When a robot's battery slides home, its plug meets a floating socket; design what holds that socket, 40 a year. Dimensions are y to the left and z up from the floor, on the centre line. The mount is the front face of a cross rail, z 104 to 124, with M5 slot nuts at y = ±30, z = 114. The socket sits on the plate's front at y = 0, z = 162, held by two M4 screws at y = ±30. The plug's nose, 32 x 16 mm with corners rounded to 4 mm, comes through from behind and may wander 1.5 mm each way. A fuse holder goes on the front at y = 48, with M4 holes at z = 155 and 169, screwed from behind. The battery stops 2 mm behind the rail's face plane, and its tray touches that plane. Plugging in pushes forward with up to 100 N.

Everything here lies in one plane above the rail, so a flat plate does it, laser-cut from 6061-T6. At 4 mm thick it takes the socket's M4 threads directly, with no nuts behind, where the battery leaves no room.

The push acts 48 mm above the rail screws: 4.8 N m. Across the two screw holes 86 mm of width remain, so the stress is 4,800 / 229 = 21 MPa, and the socket hardly moves while the plug goes in.

The opening is 37 x 21 mm, 2.5 mm clear of the nose all round, so the plug can wander its 1.5 mm without touching the plate. The fuse holder's two holes are countersunk from the rear, because a raised head would foul the battery.

The outline is 97 x 75 mm, wider on the left to reach the fuse. Holes that are tapped or countersunk are drilled after cutting.

The part in CadQuery (millimetres):

```python
"""Socket plate. x points forward, and the rail's front face lies at x = -90."""

import cadquery as cq

SIDES = (-1, 1)
PLATE = 4
HULL_LOW = 104
RAIL = 20
LOW_RAIL_Z = HULL_LOW + RAIL / 2
MID_CROSS_X = -110
SOCKET_Z = 162
SOCKET_NOSE = (32, 16)
SOCKET_SCREW_Y = 30
SOCKET_FLOAT = 1.5
CHARGE_FUSE_Y = 48
FUSE_SINK = 9
SOCKET_X = MID_CROSS_X + RAIL + PLATE
BLADE_FUSE_HOLES = 14
CLEAR = {3: 3.4, 4: 4.5, 5: 5.5, 6: 6.6, 8: 9, 10: 11}

SOCKET_PLATE_SCREWS = [(side * SOCKET_SCREW_Y, LOW_RAIL_Z) for side in SIDES]
SOCKET_TAPS = [(side * SOCKET_SCREW_Y, SOCKET_Z) for side in SIDES]


def flat(size, thickness, corner, y, z):
    return (
        cq.Workplane("YZ", origin=(SOCKET_X, y, z))
        .rect(*size)
        .extrude(thickness)
        .edges("|X")
        .fillet(corner)
    )


low, high, right, left = HULL_LOW + 1, SOCKET_Z + 18, -SOCKET_SCREW_Y - 10, CHARGE_FUSE_Y + 9
window = flat([size + 2 * SOCKET_FLOAT + 2 for size in SOCKET_NOSE], -PLATE, 5, 0, SOCKET_Z)
plate = (
    flat((left - right, high - low), -PLATE, 4, (left + right) / 2, (low + high) / 2)
    .cut(window)
    .faces(">X")
    .workplane(origin=(0, 0, 0))
    .pushPoints(SOCKET_PLATE_SCREWS)
    .hole(CLEAR[5])
    .faces(">X")
    .workplane(origin=(0, 0, 0))
    .pushPoints(SOCKET_TAPS)
    .hole(4)  # M4
    .faces("<X")
    .workplane(origin=(0, CHARGE_FUSE_Y, SOCKET_Z))
    .rarray(1, BLADE_FUSE_HOLES, 1, 2)
    .cskHole(CLEAR[4], FUSE_SINK, 90)
)

result = plate
```
